Each pole of a vacuum circuit breaker needs a lever that turns the downward push of a pair of links into a 14.5 mm lift of the contact rod, against 2,400 N at the end of the stroke, for 20,000 operations. With the pivot's axis as datum and the contacts open, the links' 10 mm pin lies 89.4 mm forward and 10 mm up, and the rod's 10 mm pin 68 mm rearward and 7.6 mm down; the rod's pin moves only vertically. The lever turns on a bush 15.92 mm across whose centre can be set 1 mm up or down, which also carries it up to 1 mm rearward, and it has to work between links 17 mm apart and in a fork 17 mm wide that is closed 16 mm above the rod's pin; 6,000 a year.

The three axes lie on one line, so the lever is a straight two-armed plate with arms of 90 and 68 mm. At this number I laser-cut it from 16 mm C45, then ream and mill the holes. The thickness leaves 0.5 mm a side in fork and links.

Swinging through 12° changes the distance from pivot to rod pin, while the rod can only go straight up. That end therefore has a slot, 10.06 mm wide and about 12.6 mm long, which also takes up the pivot's adjustment. The pin slides in it under 2,400 N, so the steel round the slot is induction-hardened; 0.06 mm of the width allows for distortion in the quench.

The links push with 2,400 × 68 / 90 = 1.8 kN, so the pivot bears 4.2 kN. The plate is deepest there, 32 mm round a 16 mm bore. Bending comes to 163 N m / 2,390 mm³ = 68 MPa, and the arms taper toward ends of 12 and 11 mm radius, where the moment fades.

The part in CadQuery (millimetres):

```python
"""Pole lever, drawn level: the origin is on the pivot's axis, y runs rearward and z up.
With the contacts open it is tilted 6.4 degrees from this, the links' end up."""

from math import acos, cos, degrees, radians, sin
import cadquery as cq


def polar(centre, radius, angle):
    return centre[0] + radius * cos(radians(angle)), centre[1] + radius * sin(radians(angle))


POLE_Y = 315
PIVOT = (247, 81)
LINK_PIN_D = 10
ECCENTRIC = 1
ECCENTRIC_D = 16
QUENCH_PLAY = 0.06  # more width for a slot that is hardened after milling
CRANK_T = 16
EYE_R = 12
LEVER_ARM = 90
HUB_R = 16
POLE_R = 11

O = (0, 0)

reach = POLE_Y - PIVOT[0]
eye = (-LEVER_ARM, 0)
pole = (reach, 0)

# Directions from the centres to the tangent points of the two arms
eye_angle = 180 - degrees(acos((HUB_R - EYE_R) / LEVER_ARM))
pole_angle = degrees(acos((HUB_R - POLE_R) / reach))

slot_start, slot_end = reach - 0.5 - ECCENTRIC, reach + 1
slot_width = LINK_PIN_D + QUENCH_PLAY

result = (
    cq.Workplane("YZ")
    # Round ends and hub, joined by their tangents
    .moveTo(*polar(pole, POLE_R, pole_angle))
    .threePointArc((reach + POLE_R, 0), polar(pole, POLE_R, -pole_angle))
    .lineTo(*polar(O, HUB_R, -pole_angle))
    .threePointArc((0, -HUB_R), polar(O, HUB_R, -eye_angle))
    .lineTo(*polar(eye, EYE_R, -eye_angle))
    .threePointArc((-LEVER_ARM - EYE_R, 0), polar(eye, EYE_R, eye_angle))
    .lineTo(*polar(O, HUB_R, eye_angle))
    .threePointArc((0, HUB_R), polar(O, HUB_R, pole_angle))
    .close()
    # Eccentric bore, link pin hole and pole slot
    .moveTo(*O).circle(ECCENTRIC_D / 2)
    .moveTo(*eye).circle(LINK_PIN_D / 2)
    .moveTo((slot_start + slot_end) / 2, 0)
    .slot2D(slot_end - slot_start + slot_width, slot_width)
    .extrude(CRANK_T / 2, both=True)
)
```
